Under the nose of a prosthetic foot's wooden keel there is a tapering gap, which must be closed before liquid foam is poured round the assembly, yet must still let the toes bend up 25 degrees at each step. The keel is 44 mm wide; its underside leaves the flat toe strips 96 mm ahead of the ankle bolt, curves up from them with a radius of 40 mm, and ends in a rounded nose at 118 mm. We need 5,000 fillers a year, and they stay sealed in the foot for life.

The filler has to shrink as the strips roll up against the keel, so I want a material that loses volume. Solid rubber would only bulge. Closed-cell sponge rubber gives way and doesn't soak up the pour.

Its top follows the 40 mm curve and its underside is flat. I start it where the curve has turned 10 degrees, 103 mm ahead of the bolt. There it is 0.6 mm thick, a blunt edge that can be cut and handled; the thinner gap behind fills with cement. It ends at 30 degrees, 116 mm ahead and 5.4 mm thick, just short of the nose's rounding.

The section is constant, so the piece is cut from a profile to the keel's width of 44 mm, with no mould. I expect it to be squeezed by about half at full bend. How long the sponge stands that is to be tested.

The model, in build123d:

```python
"""Toe wedge."""

from math import cos, radians, sin
from build123d import *

KEEL_W = 44
ROCKER_X, ROCKER_R = -96, 40                      # the toe strips roll up onto the nose
WEDGE_ANGLES = (10, 30)                           # the toe wedge's ends on the rocker, which reaches past the toes' range
LAND_Z = 13


def rocker_point(angle):
    """x and z of the rocker where it has turned up by this angle."""
    return ROCKER_X - ROCKER_R * sin(radians(angle)), LAND_Z + ROCKER_R * (1 - cos(radians(angle)))


# Closed-cell sponge rubber between rocker and toe strips. It keeps the pour out, and gives as the toes roll up
thin, thick = (rocker_point(angle) for angle in WEDGE_ANGLES)
with BuildPart() as wedge:
    with BuildSketch(Plane.XZ):
        with BuildLine():
            RadiusArc(thick, thin, -ROCKER_R)
            Polyline(thin, (thin[0], LAND_Z), (thick[0], LAND_Z), thick)
        make_face()
    extrude(amount=KEEL_W / 2, both=True)

result = wedge.part
```
